- Carries a needle thrust bearing between a jack's screw and the cross pin that the screw pulls on.
- Bearing: Ø26 outside, 12 mm bore, 5.75 mm high with its washers. The screw's Ø22 shoulder presses on its outer washer with up to 22.1 kN.
- The pin offers a flat only 15.5 mm wide, square to the screw, with a 12.2 mm hole in its middle.
- The screw passes through on a Ø11.95 journal, and this piece slides on over a Ø12 thread.
- On both sides, 15 mm from the screw's axis, stand the ears of an arm.
- Road grit and water must be kept off the needles.
- One a jack, 200,000 a year.

The bearing is wider than its seat: 26 mm on a flat of 15.5 mm. Its thin washer would bend over the edges, so the cup has a floor 5 mm thick that bridges them and backs the whole raceway. On the flat the floor presses with about 80 MPa.

A rim round the bearing shields the needles from grit and centres them in a 26.2 mm bore. It is 5.5 mm deep, so the outer washer stands 0.25 mm proud. The rim does not seal against water: 0.1 mm stays open round the outer washer, and the hole in the floor leaves about as much round the journal. The bearing must be packed with lithium grease at assembly to keep water off the needles. Outside, the cup measures 28 mm, which leaves 1 mm to the ear on each side. The 12.2 mm hole passes the thread.

The shape suits cold forming. A slug of C10C, a soft cold-heading steel, is flattened, cupped, ironed and pierced on the header, with the outer edge of the floor rounded by 0.8 mm. The cup is then blackened.

The model, in FreeCAD:

```python
"""Bearing cup. It seats the bearing and shuts out grit.

The origin is where the screw's axis crosses the pin's; x runs along the screw, and the pin's flat lies at x = 8.5.
"""

import FreeCAD as App
import Part
from FreeCAD import Vector

FLAT = 8.5
JOURNAL_HOLE = 12.2
BEARING_D = 26
CUP_D, CUP_H, CUP_R = 28, 10.5, 0.8
CUP_FLOOR, CUP_BORE = 5, BEARING_D + 0.2               # the floor backs the whole raceway on the pin's flat

X = Vector(1, 0, 0)

cup = Part.makeCylinder(CUP_D / 2, CUP_H, Vector(FLAT, 0, 0), X)
cup = cup.makeFillet(CUP_R, [e for e in cup.Edges if e.BoundBox.XMax < FLAT + CUP_R])
cup = cup.cut(Part.makeCylinder(JOURNAL_HOLE / 2, CUP_H, Vector(FLAT, 0, 0), X))
cup = cup.cut(Part.makeCylinder(CUP_BORE / 2, CUP_H - CUP_FLOOR, Vector(FLAT + CUP_FLOOR, 0, 0), X))

result = cup
Part.show(result)
```
